A small worm turns a wafer table and must stay pressed into its wheel as the teeth wear. This part holds the worm. Positions are from the wheel's axis, heights from the worm's.
- Worm axis along y at x = 39.56. Bearings 11 × 5 with inner faces at y −58 and 18, held by M12×0.5 retainers, 3 mm deep.
- Wheel: 72.3 across, 6 wide, meeting the worm at y = 0.
- The worm must move 0.43 toward and away from the wheel, without play along its axis or upward.
- 1 N m at the wheel pushes it away with 10.4 N and along with 28 N.
- A spring, 6 across, pushes 13.4 N toward −x at y = 42.
- Support above, at height 7.5 round these fixings and at 8 over the rest of the part: 3 mm dowels (7.5, −48), (17, −57.5); M3 threads (8, −57), (16.5, −48.5). A 4 mm limiting pin stands at (24.3, 36.5): a shoulder screw 4 × 10 that hangs from height 8, with a head 7 across and 3 high.
- A guide bracket stands beside the worm, over the part's full height. Its near face runs from (43.1, −35.3) to (52.1, −19.7), and screw heads stand 1 out of it.
- 200 a year.

A pivot pin would need clearance, and that would show as play at the table. I use a leaf instead: foot, leaf and bearing beam are one piece of 6061.

The leaf is 1.5 thick, 12 long and 15 high, so it bends sideways but stays stiff along the worm and upward. Its middle lies at y = −50. Moving the mesh by 0.43 bends it 0.43 / 50 = 0.0086 rad, about 37 MPa. The spring is 92 mm from it and the mesh 50, so 13.4 N becomes 24.7 N at the teeth before the leaf takes its share. The load asks 10.4 + 28 × 9.2 / 50 = 15.6 N there.

Round the limiting pin the hole is 5.5. Its 0.75 of room, 86.5 mm from the leaf, is the 0.43 at the mesh.

Both bearing seats are reamed in one pass while the block is still solid, then the outline is milled. A window at 37.5 radius clears the wheel by 1.3.

CAD program (CadQuery, mm):

```python
"""Worm carrier. Its underside is at z = 0, so the worm's axis lies at z = 7.5."""

import math
import cadquery as cq

CLEAR = {2: 2.4, 3: 3.4, 4: 4.5, 5: 5.5, 6: 6.6}
SINK = {2: 4.2, 3: 6, 4: 8, 5: 10.2, 6: 11}  # counterbores
FINE = 0.5  # pitch of the retainers
CORNER, SMALL_CORNER = 3.2, 2.2  # inside corners for 6 and 4 mm cutters
BRG_OD = 11
BRG_W = 5
RETAINER_D = 12
RETAINER_IN = 3
RETAINER_TAP = 3.8
RETAINER_DRILL = 4.8
DOWEL_FIT = 3.05
ARCH_Y = 42
MODULE = 0.8
TEETH = 90
SHIFT = -1
WORM_PD = 8.4
LEAD_ANGLE = math.degrees(math.asin(MODULE / WORM_PD))
WORM_LEAD = math.pi * MODULE / math.cos(math.radians(LEAD_ANGLE))
WHEEL_R = WORM_LEAD * TEETH / (2 * math.pi)
WORM_X = WHEEL_R + SHIFT * MODULE + WORM_PD / 2
WORM_SEATS = (-58, 18)
CARRIER_H, CARRIER_HALF, CARRIER_WINDOW, WINDOW_HALF = 15, 8, 37.5, 18
CARRIER_Y = (WORM_SEATS[0] - BRG_W - RETAINER_IN, WORM_SEATS[1] + BRG_W + RETAINER_IN)
CARRIER_NOTCH = ((-42.5, -21), (37.5, -35.5))
LEAF_T, LEAF_Y, LEAF_SLOT = 1.5, (-56, -44), 4.6
LEAF_X = WORM_X - CARRIER_HALF - LEAF_SLOT - LEAF_T
FOOT_X, FOOT_Y, FOOT_SINK = 3.5, -61.5, 5
FOOT_SCREWS, FOOT_DOWELS = ((8, -57), (16.5, -48.5)), ((7.5, -48), (17, -57.5))
TAIL_X, TAIL_END = (19, 29.7), 48
KEEPER_AT, KEEPER_HOLE, KEEPER_SINK = (24.3, 36.5), 5.5, (8.5, 6)  # it touches only when the worm is 0.43 into or out of mesh
SPRING_POCKET = 6.5
SPRING_SEAT = 1.5

# workplanes that face out of the part
UNDER = cq.Workplane("YX")  # its local coordinates are (y, x)
TOP = cq.Workplane("XY", origin=(0, 0, CARRIER_H))
FRONT = cq.Workplane("XZ", origin=(WORM_X, CARRIER_Y[0], CARRIER_H / 2))
BACK = cq.Workplane("ZX", origin=(WORM_X, CARRIER_Y[1], CARRIER_H / 2))
OUT = cq.Workplane("YZ", origin=(TAIL_X[1], ARCH_Y, CARRIER_H / 2))


def from_under(points):
    return [(y, x) for x, y in points]


def outline(*points):
    """A polygon, extruded to the carrier's height; a third number rounds that corner."""
    body = cq.Workplane("XY").polyline([p[:2] for p in points]).close().extrude(CARRIER_H)
    for x, y, r in (p for p in points if len(p) == 3):
        body = body.edges(cq.selectors.NearestToPointSelector((x, y, CARRIER_H / 2))).fillet(r)
    return body


def carrier_blank():
    left, right, r = WORM_X - CARRIER_HALF, WORM_X + CARRIER_HALF, SMALL_CORNER
    (front, rear), ((notch_from, notch_to), apex), (root, head) = CARRIER_Y, CARRIER_NOTCH, LEAF_Y
    beam = [(left, head, r), (left, front), (right, front), (right, notch_from), (*apex, CORNER), (right, notch_to), (right, rear), (TAIL_X[1], rear, CORNER), (TAIL_X[1], TAIL_END, 1),
            (TAIL_X[0], TAIL_END, 2), (TAIL_X[0], 0), (LEAF_X, 0)]
    foot = [(LEAF_X, root, r), (LEAF_X - LEAF_SLOT, root, r), (LEAF_X - LEAF_SLOT, head, 1), (FOOT_X, head, 3), (FOOT_X, FOOT_Y, 3), (LEAF_X + LEAF_T, FOOT_Y, 1), (LEAF_X + LEAF_T, head, r)]
    window = cq.Workplane("XY").circle(CARRIER_WINDOW).extrude(CARRIER_H)
    relief_x = CARRIER_WINDOW + 0.3
    relief = (
        cq.Workplane("XY")
        .center(relief_x / 2, 0)
        .rect(relief_x, 2 * WINDOW_HALF)
        .extrude(CARRIER_H)
        .edges("|Z")
        .fillet(CORNER)
    )
    return outline(*beam, *foot).cut(window).cut(relief)


carrier = (
    carrier_blank()
    .copyWorkplane(FRONT)
    .pushPoints([(0, 0)])
    .cboreHole(RETAINER_D - FINE, RETAINER_D, RETAINER_TAP, RETAINER_DRILL)
    .copyWorkplane(BACK)
    .pushPoints([(0, 0)])
    .cboreHole(RETAINER_D - FINE, RETAINER_D, RETAINER_TAP, RETAINER_DRILL)
    .pushPoints([(0, 0)])
    .hole(BRG_OD)
    .copyWorkplane(UNDER)
    .pushPoints(from_under(FOOT_SCREWS))
    .cboreHole(CLEAR[3], SINK[3], FOOT_SINK)
    .copyWorkplane(TOP)
    .pushPoints(FOOT_DOWELS)
    .hole(DOWEL_FIT)
    # this screw keeps the leaf from being bent too far
    .copyWorkplane(UNDER)
    .pushPoints(from_under([KEEPER_AT]))
    .cboreHole(KEEPER_HOLE, *KEEPER_SINK)
    .copyWorkplane(OUT)
    .pushPoints([(0, 0)])
    .hole(SPRING_POCKET, SPRING_SEAT)
)

result = carrier
```
